This cup carries one eye's prisms and eyepiece, and swings to set the eye spacing. Datum: its pivot axis and the 25.5 mm washer on which its front turns.

- A fixed 12.96 mm pivot passes through. Its 16.5 mm head, 3.69 mm behind the washer, must squeeze a 13 x 1.5 mm O-ring against the cup by 15 to 21 %.
- A 2.5 mm pin, 9 mm from the axis, reaches 1.1 mm past the washer and must stop the swing after 64 degrees. At the start it stands 39.5 degrees off the line from the axis to the plate's centre, at the end 103.5 degrees to the same side.
- Inside, a prism plate 39.6 mm across and 3.6 mm thick is centred 11 mm off the axis, with its front face 16.4 mm back. Two radial M2 screws, 45 degrees to either side of the pivot, shift it 0.2 mm against a spring.
- Behind, a cover with a 42 mm bore, 4.2 mm deep, starts 25.5 mm back, held by two cone-point screws 2.25 mm further back. Round the plate's centre, they stand 54.5 and 102.5 degrees from the side away from the pivot, toward the pin.
- The other eye's cup, a mirror arrangement, leaves a radius of 21.9 mm in front and 24.8 mm at the cover.

2,000 a year, half for each eye.

Most of the cup is round about the plate's centre, so it is turned from aluminium, then milled and drilled, and painted black. Its outside grows from 21.5 to 23 mm in radius; a straight 23 mm cup would hit its neighbour in front.

The floor is 2.5 mm thick. That leaves 1.19 mm for the O-ring, a squeeze of 21 %. The 13 mm pivot bore is cut 11 mm off centre. The pivot's head thus reaches 19.25 mm from the centre, and the inside, 19.3 mm in radius, clears it by only 0.05 mm. The stop grooves are 2.6 mm wide and 1.3 mm deep, which leaves 1.2 mm of floor.

There are two grooves, one for each direction of swing, and four dimples for the cover's two screws. The same cup therefore serves either eye.

The plate rests on a shoulder in a 40 mm bore, which gives it 0.2 mm to move, and two M2 threads hold its setting screws. A 41.94 mm spigot, 4 mm long, centres the cover.

The model, in CadQuery:

```python
"""Prism housing.

The z axis runs back through the plate's centre, from z = 0 at the washer.
The pivot's axis is at x = -11.
"""

from math import cos, radians, sin
import cadquery as cq

PIN_SLIP = 2.6
DIMPLE_D = 1.5
JOURNAL_D = 13
HOUSING_OFFSET = 11
HOUSING_LEAN = 39.5
HOUSING_L = 25.5
HOUSING_FLOOR = 2.5
COVER_SEAT = 21
HOUSING_BORE = 20
COVER_SCREW_Z = 2.25
EYE_LEAN = -39
SPREAD, STOP_R, STOP_DEPTH = 64, 9, 1.3  # stop pin for the eye spacing
PRISM_Z = 17.6
PRISM_WEB = 1.2
PRISM_SEAT = 1.2
PLATE_ANGLES = (135, 225)
PLATE_Z = PRISM_Z + PRISM_WEB / 2
HOUSING = [(0, 0), (21.5, 0), (23, HOUSING_L), (COVER_SEAT - 0.03, HOUSING_L),
           (COVER_SEAT - 0.03, HOUSING_L + 4 - 0.3), (COVER_SEAT - 0.03 - 0.3, HOUSING_L + 4), (HOUSING_BORE, HOUSING_L + 4),
           (HOUSING_BORE, PRISM_Z - PRISM_SEAT), (19.3, PRISM_Z - PRISM_SEAT), (19.3, HOUSING_FLOOR), (0, HOUSING_FLOOR)]


def polar(r, angle):
    return cq.Vector(r * cos(radians(angle)), r * sin(radians(angle)))


SIDES = (-1, 1)
COVER_ANGLES = (-24, 24)
COVER_DIMPLES = [s * (EYE_LEAN - HOUSING_LEAN) + a for s in SIDES for a in COVER_ANGLES]


def radial_hole(d, depth, r, z, angle):
    """A flat-ended hole toward the axis, sunk to the depth from radius r."""
    return (
        cq.Workplane("YZ", origin=(r - depth, 0, z))
        .circle(d / 2)
        .extrude(depth + 1)
        .rotate((0, 0, 0), (0, 0, 1), angle)
    )


def stop_grooves():
    """One groove for each side, so that left and right housings are alike."""
    start, middle, end = (HOUSING_LEAN + t * SPREAD for t in (0, 0.5, 1))
    inner, outer = STOP_R - PIN_SLIP / 2, STOP_R + PIN_SLIP / 2
    groove = (
        cq.Workplane("XY", origin=(-HOUSING_OFFSET, 0, 0))
        .moveTo(*polar(outer, start).toTuple()[:2])
        .threePointArc(polar(outer, middle), polar(outer, end))
        .threePointArc(polar(STOP_R, end) + polar(PIN_SLIP / 2, end + 90), polar(inner, end))
        .threePointArc(polar(inner, middle), polar(inner, start))
        .threePointArc(polar(STOP_R, start) + polar(PIN_SLIP / 2, start - 90), polar(outer, start))
        .close()
        .extrude(STOP_DEPTH)
    )
    return groove.union(groove.mirror("XZ"))


housing = (
    cq.Workplane("XZ")
    .polyline(HOUSING)
    .close()
    .revolve(360, (0, 0, 0), (0, 1, 0))
    .faces("<Z")
    .edges()
    .fillet(2)
)

journal = cq.Workplane("XY", origin=(-HOUSING_OFFSET, 0, -1)).circle(JOURNAL_D / 2).extrude(HOUSING_FLOOR + 1)
housing = housing.cut(journal).cut(stop_grooves())

for angle in PLATE_ANGLES:
    housing = housing.cut(radial_hole(2, 3, 22.6, PLATE_Z, angle))
for angle in COVER_DIMPLES:
    housing = housing.cut(radial_hole(DIMPLE_D, 1.5, COVER_SEAT - 0.03, HOUSING_L + COVER_SCREW_Z, angle))

result = housing
```
